A router spindle is shipped without a tool, so its ground tool socket is open to dirt and knocks. It needs a cover for the journey, 1,500 a year.

- It goes on and comes off by hand, without tools, and stays on when the crate is shaken.
- It must hold on the spindle's barrel, which is 80 mm across, ground, and plain for far more length than is needed. It may not scratch it.
- The front face is flat out to 70 mm diameter. From there a bevel widens to 80 mm over a length of 6.5 mm.
- The nose stands 6 mm out of that face and is 44 mm across. Nothing may press on it.
- It should be easy to see, so that nobody starts the spindle with it on.

A soft cap that stretches over the barrel needs no clip and can't scratch the ground steel. I mould it in red TPE.

The gripping bore is 79.2 mm, so the 80 mm barrel stretches it by 0.8 / 79.2 = 1%. It reaches 16 mm back from the front face. The first 6.5 mm lie over the bevel, which leads the cap on, and the rest can grip.

A step inside the cap meets the flat front face and stops it. In front of the step a pocket, 50 to 51 mm wide and 7 mm deep, leaves 1 mm before the nose and at least 3 mm round it. The pocket shows outside as a 57 mm boss with 3 mm of floor.

The mould opens along the axis. The outside of the skirt has 1° of draft, and boss and pocket taper more. The gripping bore is left parallel so that it holds evenly, and the soft material stretches off the core. Corners are rounded by 0.8 to 3 mm.

The part in build123d (millimetres):

```python
"""Nose cap. Soft shipping cap; it grips the barrel.
Drawn mouth up, with its closed end at z = 0; the spindle's front face meets the step at Z_FRONT."""

from math import radians, tan
from build123d import *

BARREL_D = 80
CAP_D, CAP_H, CAP_BOSS_D, CAP_BOSS_H, CAP_WALL, CAP_GRIP, CAP_DRAFT = 90, 26, 57, 5.5, 3, 0.8, 1
Z_FRONT = 10

rim, grip, room = CAP_D + 2 * (CAP_H - CAP_BOSS_H) * tan(radians(CAP_DRAFT)), BARREL_D - CAP_GRIP, CAP_BOSS_D - 2 * CAP_WALL
corners = [(0, 0, 0), (CAP_BOSS_D - 1, 0, 2), (CAP_BOSS_D, CAP_BOSS_H, 0.8), (CAP_D, CAP_BOSS_H, 3), (rim, CAP_H, 1.5), (grip, CAP_H, 1),
           (grip, Z_FRONT, 2), (room, Z_FRONT, 2), (room - 1, CAP_WALL, 1), (0, CAP_WALL, 0)]
with BuildPart() as part:
    with BuildSketch(Plane.XZ) as half:
        Polygon(*[(d / 2, z) for d, z, _ in corners], align=None)
        for d, z, radius in corners[1:-1]:
            fillet(half.vertices().sort_by_distance((d / 2, z))[0], radius)
    revolve(axis=Axis.Z)

result = part.part
```
